- Housing of an underwater lamp for 150 m (1.5 MPa), fresh and salt water. It must be built, sealed and changed as a unit.
- Datum: the glass's inner face, z forward.
- Glass: toughened, 34 mm across, 5.8 thick, with a 33 × 2 O-ring round its rim.
- A threaded ring, M44 × 1, holds the glass from the front and reaches back to z = -4.
- LED: 13.5 mm square, 1.6 high, 10 W. It should sit close behind the glass for a wide beam.
- Cable socket at the rear: stainless steel, M12 × 1.5, 15 long, sealing under a 17 mm hexagon, with two thin wires to the LED.
- Held by a clamp with a 44 mm bore, from z = -41 to -21.
- 60 a year.

Ten watts in a sealed can must reach the water, so the body is mostly solid 6061, turned from bar to the clamp's 44 mm and 50 mm long. The LED sits on a floor 4 mm behind the glass, with metal right behind it. The 4,000 mm² or so outside the clamp and the threaded ring would run only about 5 K over the water at 500 W/m²K.

The glass drops into a 34.1 mm bore, 6 mm deep. An O-ring groove in that bore seals on its rim, and water pressure pushes it onto its seat. The 28 mm recess leaves 3 mm of seat all round: 1.24 × 1.5 × 14² / 5.8² = 11 MPa in the glass.

The socket's thread stands 10 mm off centre, where its hexagon still finds a full face. Its 5 mm wire hole then comes up beside the LED and leaves solid metal under it. A shallow groove behind the M44 thread gives the tool its run-out.

After machining, the body is anodised all over, 25 µm thick and sealed. Bare 6061 pits in salt water, most of all beside the stainless socket, and a pit under a seal floods the lamp. About half of the layer grows outward, 12.5 µm on each flank, and takes 4 × 12.5 = 50 µm of a thread's pitch diameter, so both threads are cut 0.05 mm free. There is no anode behind the layer: a lamp that is scratched to the metal near a seal is changed. The threaded ring is 6061 too and just as wet, so its designer is asked for the same layer, with the ring's own thread cut another 0.05 mm free.

The part in build123d (millimetres):

```python
"""Lamp body."""

from build123d import *

TUBE_D = 44
LAMP_END, LAMP_FLOOR, GLASS_D, GLASS_T, LAMP_LEAD_R, LAMP_THREAD = -44, -4, 34, 6, 10, 17.5  # the LED lies close behind the glass and lights 80 degrees of water


def section(*points):
    """The half section of a turned piece: (r, z), or (r, z, chamfer)."""
    corners = []
    for before, point, after in zip(points[-1:] + points[:-1], points, points[1:] + points[:1]):
        here = Vector(point[:2])
        corners += [here + (Vector(p[:2]) - here).normalized() * point[2] for p in (before, after)] if len(point) > 2 else [here]
    with BuildSketch(Plane.XZ) as sketch:
        Polygon(*corners, align=None)
    return sketch.sketch


def groove(r, z, depth, width):
    """The corners of an O-ring groove about z, for a section that rises; a negative depth goes outward."""
    return [(r, z - width / 2), (r - depth, z - width / 2), (r - depth, z + width / 2), (r, z + width / 2)]


def drill(at, along, d, depth, point=False, sink=0):
    """A hole from a point on a face; point: it ends in the drill's cone; sink: the diameter of its countersink."""
    mouth = [(0, -1), (sink / 2, -1), (sink / 2, 0), (d / 2, (sink - d) / 2)] if sink else [(0, 0), (d / 2, 0)]
    plane = Plane(at, z_dir=along)
    revolve(plane.location * section(*mouth, (d / 2, depth), (0, depth + point * 0.3 * d)), Axis(at, along), mode=Mode.SUBTRACT)


# Anodised all over, 0.025 thick and sealed; both threads are cut 0.05 free on the pitch diameter to leave room for it
r, bore = TUBE_D / 2, GLASS_D / 2 + 0.05
with BuildPart() as body:
    revolve(section((0, LAMP_END), (r, LAMP_END, 1), *groove(r, -5.5, 1, 3), (r, GLASS_T, 0.7), (bore, GLASS_T, 0.4), *reversed(groove(bore, GLASS_T / 2, -1.45, 2.8)),
                    (bore, 0), (14, 0), (14, LAMP_FLOOR), (0, LAMP_FLOOR)), Axis.Z)
    drill((LAMP_LEAD_R, 0, LAMP_END), (0, 0, 1), 12, LAMP_THREAD)  # M12 x 1.5 for the lamp's own socket
    drill((LAMP_LEAD_R, 0, LAMP_END), (0, 0, 1), 10.5, LAMP_THREAD + 3, point=True)
    drill((LAMP_LEAD_R, 0, LAMP_END), (0, 0, 1), 5, LAMP_FLOOR - LAMP_END)

result = body.part
```
